- Carries one wheel of a skid-steered outdoor robot and turns it from a gearbox.
- All positions are along the axle, outward from the gearbox's flange:
  - gearbox shaft 14 mm across, from 3 to 33 mm, with a 5 mm key from 9 to 29 mm that stands to a radius of 9 mm
  - two ball bearings 25 x 47 x 12 mm, at 8 to 20 and 28 to 40 mm, with a spacer between their inner rings
  - lip seal for a 30 mm shaft, at 43 to 50 mm
  - wheel disc 9.5 mm thick, its inner face at 81 mm, with a 30 mm centre hole and five M6 screws on a 48 mm circle
  - plastic plug for a 20 mm hole, pressed 8 mm deep into the shaft's outer end; it keeps spray and grit out of the bore.
- Tyre 290 mm across, its middle at 59 mm. It brings 240 N of weight, 190 N sideways at the ground, and 30 N m of torque at peak.
- Spray and grit reach everything outside the seal.
- 400 a year are needed.

The sideways force at the tyre dominates: 190 N x 145 mm is 28 N m of bending, and the weight adds 5. The part is a stepped shaft with a flange, turned from tempered 42CrMo4.

The journal is 25 mm. A shoulder at 40 mm backs the outer bearing, and a circlip groove ends at 8 mm, so both inner rings and their spacer are held between them. The seal runs on a ground 30 mm land. The flange, 61 mm across and 8 mm thick, takes the M6 threads, and a spigot centres the disc.

The 14 mm bore is keyed over its whole length. From 36.5 mm outward it opens to 20 mm, wider than the keyway, so the broach can run out. There the wall is 2.5 mm: 33 N m on a 25/20 mm tube is 36 MPa. Only between the circlip groove and the keyway's corners is it thinner, 2.3 mm, and neither the bending nor the torque passes there. Electroless nickel protects what the weather reaches. The bearing journal and the bore stay bare.

The part in FreeCAD (millimetres):

```python
"""Hub shaft."""

import math
import FreeCAD as App
import Part
from FreeCAD import Vector

SNUG = 0.01
TRACK = 470
RIM_W = 44
DISC_T = 9.53
SPOKES = 5
DISC_X = TRACK / 2 + RIM_W / 2
WHEEL_PCD = 48
WHEEL_SPIGOT = 30
CARRIER_X = 176
DRIVE_SHAFT = 14
HUB_BEARING = (25, 47, 12)  # 6005-2RS
HUB_SEAT = 8
HUB_SPACER = 8
HUB_OUTER = HUB_SEAT + 2 * HUB_BEARING[2] + HUB_SPACER
SEAL = (30, 47, 7)  # DIN 3760 AS
HUB_FLANGE_D, HUB_FLANGE_T, HUB_POCKET, HUB_KEYED, HUB_TAIL = 61, 8, 20, 32, 4.5
HUB_FACE = DISC_X - CARRIER_X
KEY_W = 5
KEY_OUT = 9.3
SHAFT_CLIP = {25: (23.9, 1.3, 1.2), 20: (19, 1.3, 1.2), 12: (11.5, 1.1, 1)}  # DIN 471: groove, its width, the ring


def half_section(points):
    """Face of a round piece from its (radius, z) corners."""
    corners = [Vector(r, 0, z) for r, z in points]
    return Part.Face(Part.makePolygon(corners + corners[:1]))


def ring_groove(outside, root, low, high):
    """What a grooving tool takes from a round piece."""
    section = half_section([(root / 2, low), (outside, low), (outside, high), (root / 2, high)])
    return section.revolve(Vector(0, 0, 0), Vector(0, 0, 1), 360)


def circle(diameter, count, start=0):
    """Points at even steps on a pitch circle."""
    return [(diameter / 2 * math.cos(a), diameter / 2 * math.sin(a)) for a in (math.radians(start + 360 * k / count) for k in range(count))]


def at_height(points, z):
    return [Vector(x, y, z) for x, y in points]


HUB_END = HUB_FACE + DISC_T - 1
HUB_SHAFT_OUTSIDE = [
    (HUB_BEARING[0] / 2 - 0.5, HUB_TAIL), ((HUB_BEARING[0] + SNUG) / 2, HUB_TAIL + 0.5), ((HUB_BEARING[0] + SNUG) / 2, HUB_OUTER),
    (SEAL[0] / 2 - 1, HUB_OUTER), (SEAL[0] / 2, HUB_OUTER + 2), (SEAL[0] / 2, HUB_FACE - HUB_FLANGE_T - 2), (SEAL[0] / 2 + 2, HUB_FACE - HUB_FLANGE_T),
    (HUB_FLANGE_D / 2 - 0.5, HUB_FACE - HUB_FLANGE_T), (HUB_FLANGE_D / 2, HUB_FACE - HUB_FLANGE_T + 0.5), (HUB_FLANGE_D / 2, HUB_FACE),
    (WHEEL_SPIGOT / 2 - 0.03, HUB_FACE), (WHEEL_SPIGOT / 2 - 0.03, HUB_END - 1), (WHEEL_SPIGOT / 2 - 1, HUB_END),
]
HUB_SHAFT_INSIDE = [
    (DRIVE_SHAFT / 2 + 0.5, HUB_TAIL), (DRIVE_SHAFT / 2, HUB_TAIL + 0.5), (DRIVE_SHAFT / 2, HUB_TAIL + HUB_KEYED),
    (HUB_POCKET / 2, HUB_TAIL + HUB_KEYED), (HUB_POCKET / 2, HUB_END),
]

groove, width, _ = SHAFT_CLIP[HUB_BEARING[0]]
shaft = half_section(HUB_SHAFT_OUTSIDE + HUB_SHAFT_INSIDE[::-1]).revolve(Vector(0, 0, 0), Vector(0, 0, 1), 360)
shaft = shaft.cut(ring_groove(HUB_BEARING[0], groove, HUB_SEAT - width, HUB_SEAT))
shaft = shaft.cut(Part.makeBox(KEY_OUT, KEY_W, HUB_KEYED, Vector(0, -KEY_W / 2, HUB_TAIL)))
for point in at_height(circle(WHEEL_PCD, SPOKES, 36), HUB_FACE - HUB_FLANGE_T):
    shaft = shaft.cut(Part.makeCylinder(3, HUB_FLANGE_T, point))

result = shaft.removeSplitter()
Part.show(result)
```
